Ten of these a year go on the noses of small all-terrain vehicles, two on each, one above the other. Each guards a front panel 720 mm wide against posts and brush. It is carried by two upright steel tubes of 25 mm diameter, whose centres stand 112 mm to each side of the midline, and it crosses their front faces. At worst the vehicle drives against a post on the midline at full axle torque, which pushes with 3.8 kN. Nothing may stand out that could hook a branch, and the bar may be up to 800 mm wide.

The push on the midline sizes the tube. Between supports 224 mm apart, welded at both, 3.8 kN gives 3,800 × 224 / 4 = 213 N m. Tube of 25 × 2 mm has a section modulus of 770 mm³, so the stress is 276 MPa, under the 355 of S355. It is the same diameter as the uprights.

The middle runs straight for the supports. From 220 mm out, each end sweeps back by 70 mm, so that a branch slides off. Both bends have a 60 mm radius, so one former makes them. The ends are cut square and left open for push-in plugs.

The overhang is the weak spot. A push on the very tip, 248 mm outside the support, bends the tube at about 1.1 kN. I accept that, since a bent bar is cheap to replace.

CAD program (build123d, mm):

```python
"""Bumper bar."""

import math
from build123d import *

RACK_BEND = 60
CUT = Mode.SUBTRACT


def mirrored(half):
    """A run of corners, followed by its mirror image in x."""
    return [*half, *((-c[0], *c[1:]) for c in reversed(half))]


def bent_tube(points, d, wall, radius):
    with BuildLine() as path:
        corners, at = [Vector(p) for p in points], Vector(points[0])
        for a, b, c in zip(corners, corners[1:], corners[2:]):
            into, out = (b - a).normalized(), (c - b).normalized()
            back = radius * math.tan(math.radians(into.get_angle(out)) / 2)
            Line(at, b - into * back)
            at = b + out * back
            TangentArc(b - into * back, at, tangent=into)
        Line(at, corners[-1])
    with BuildSketch(Plane(corners[0], z_dir=corners[1] - corners[0])) as section:
        Circle(d / 2)
        if wall:
            Circle(d / 2 - wall, mode=CUT)
    sweep(section.sketch, path.wire())


BUMPER_D = 25
BUMPER_BAR = mirrored([(360, -70, 0), (220, 0, 0)])

with BuildPart() as bar:
    bent_tube(BUMPER_BAR, BUMPER_D, 2, RACK_BEND)

result = bar.part
```
